On each side of a quadcopter's flight camera, one of these pieces fills the gap to the cage, forms the tilt pivot and holds the set angle by friction against motor vibration. Measured outward from the camera's middle, along the pivot: the camera's side is at 10 mm (9.5 mm on narrower cameras), and the cage wall runs from 13.4 to 15.6 mm. The wall has an oval opening, 11 mm long fore and aft and 7 mm high, centred on the pivot. An M2 x 6 cap screw with a spring washer, 5 mm across and 0.5 mm thick, goes through into a 3 mm deep thread in the 8.5 g camera. Pilots reset the tilt by hand. Yearly need: 1,600.

Friction and damping both call for a soft material under steady pressure, so the insert is moulded in TPU and made slightly too big everywhere.

The flange between camera and wall is 3.7 mm thick in a 3.4 mm gap, which squeezes it by 0.3 mm. Within the wall, the plug is about 0.2 mm larger than the oval all round. The oval keeps the insert still while the camera turns against it. The flange overlaps the opening by 1.1 mm, so it cannot be pulled through.

The screw sits in a 5.2 mm counterbore with 3.3 mm of TPU under the washer, squeezed to 3 mm. An M2 x 6 screw then has 2.5 mm of thread in the camera and does not bottom. On a 19 mm camera the screws draw the inserts in by another 0.5 mm a side.

One degree of taper and a 0.3 mm chamfer release it from the mould and lead it into the wall.

The model, in CadQuery:

```python
"""Camera insert. Presses on the camera's side with its face at z = 0; its oval plug keys it in the cheek."""

from math import radians, tan
import cadquery as cq

M2_CLEAR = 2.2

CAGE_HALF = 15.8
CAGE_WALL = 2.2
CAGE_DRAFT = 0.6
CAGE_INSIDE = CAGE_HALF - CAGE_WALL
PIVOT_Y = 52
PIVOT_Z = 15
SEAT = [(PIVOT_Y - 2, PIVOT_Z, 3.5), (PIVOT_Y + 2, PIVOT_Z, 3.5)]
CAMERA_W = 20
INSERT_SQUEEZE = 0.3  # of each soft insert, between camera and cheek and in its seat
CAMERA_SCREW_SEAT = 3
WASHER_D = 5


def cheek_face(z):
    """Half the width between the cheeks at that height."""
    return CAGE_INSIDE - z * tan(radians(CAGE_DRAFT))


def grown(by):
    """Length and width of the seat's oval, grown by that much all round."""
    (y0, _, r), (y1, _, _) = SEAT
    width = 2 * (r + by)
    return y1 - y0 + width, width


face = CAMERA_W / 2 - INSERT_SQUEEZE
flange = cq.Workplane("XY").slot2D(*grown(1.2)).extrude(cheek_face(PIVOT_Z) - face, taper=1)
plug = (
    cq.Workplane("XY")
    .slot2D(*grown(INSERT_SQUEEZE))
    .extrude(CAGE_HALF - face, taper=1)
    .faces(">Z")
    .edges()
    .chamfer(0.3)
)

result = (
    flange.union(plug)
    .faces(">Z")
    .workplane(origin=(0, 0, 0))
    .cboreHole(M2_CLEAR, WASHER_D + 0.2, CAGE_HALF - CAMERA_W / 2 - CAMERA_SCREW_SEAT)
)
```
